- Cap of a small hand valve: it holds the stem's guide down on a seal and carries the screw that the user turns.
- Datum: the valve body's top face, 47 mm across, with three M4 threads, 5 deep, on a 37 circle.
- The guide's rim, 43.9 across and 2 thick, lies on that face and must be clamped hard. The screws pass through three 4.5 holes in it.
- A brass spindle with an M8 x 1 thread runs through on the axis. Its lower end is at 2.5 when shut and 7.5 when open.
- The stem's rod, 7.95 thick, ends at 1 when shut and 3.5 when open.
- The knob's underside comes down to 28.
- M4 x 16 screws with heads 7 across and 4 high.
- A forced knob thrusts on the spindle with about 1.8 kN, either way.
- On the air side, baked at 150 °C. 40 a year.

The clamping force has to land on the guide's rim and nowhere else. A recess 44 mm across therefore fits over the rim but is only 1.7 deep. With the 2 mm rim inside, the bonnet stays 0.3 clear of the body.

Above it a pocket 11 across rises to 4 mm over the datum. The rod is too thick to enter the thread, and at full lift it stops 0.5 short of the pocket's roof.

The M8 x 1 thread runs from there to the top at 16, so the spindle engages 12 mm when shut and 8.5 when open. At 8.5, a forced knob shears it with about 1800/(π x 7.35 x 8.5/2) = 18 MPa. Turned in 304L, the thread pairs with brass, which doesn't seize on it as stainless would.

Three counterbores 4.5 deep sink the screw heads and let M4 x 16 reach 4.5 into the body. Each screw carries 600 N, or 600/8.78 = 68 MPa.

The model, in build123d:

```python
"""Bonnet. Its screws clamp the guide's rim onto the body, and its thread carries the spindle.

The datum, the valve body's top face, is at z = 39 (BODY_END); z points toward the knob.
"""

from build123d import *

EDGE = 0.5
CLEAR = {4: 4.5, 5: 5.5, 6: 6.6, 8: 9}  # clearance holes, ISO 273
HEAD_D = 47
BODY_END = 39
BONNET_END = 55
SPINDLE_D = 8
BONNET_SCREWS = 3
BONNET_CIRCLE = 37
STROKE = 2.5
GUIDE_D = 44
GUIDE_T = 2
POCKET_D = 11
NIP = 0.3
ROD_END = 40
ROOF_Z = ROD_END + STROKE + 0.5
SCREW_SINK, SCREW_ROOM = 4.5, 7.5


def turned(points):
    """A solid of revolution about z, from a closed outline of (radius, z)."""
    with BuildPart() as part:
        with BuildSketch(Plane.XZ):
            with BuildLine():
                Polyline(*points, close=True)
            make_face()
        revolve(axis=Axis.Z)
    return part.part


BONNET_HOLES = PolarLocations(BONNET_CIRCLE / 2, BONNET_SCREWS, 90).local_locations

foot, roof, pocket = BODY_END + NIP, ROOF_Z, POCKET_D / 2
blank = turned([(GUIDE_D / 2, foot), (HEAD_D / 2, foot), (HEAD_D / 2, BONNET_END - EDGE),
                (HEAD_D / 2 - EDGE, BONNET_END), (SPINDLE_D / 2, BONNET_END), (SPINDLE_D / 2, roof), (pocket, roof),
                (pocket, BODY_END + GUIDE_T), (GUIDE_D / 2, BODY_END + GUIDE_T)])
with BuildPart() as part:
    add(blank)
    with Locations(Pos(0, 0, BONNET_END)), Locations(BONNET_HOLES):
        CounterBoreHole(CLEAR[4] / 2, SCREW_ROOM / 2, SCREW_SINK)

result = part.part
```
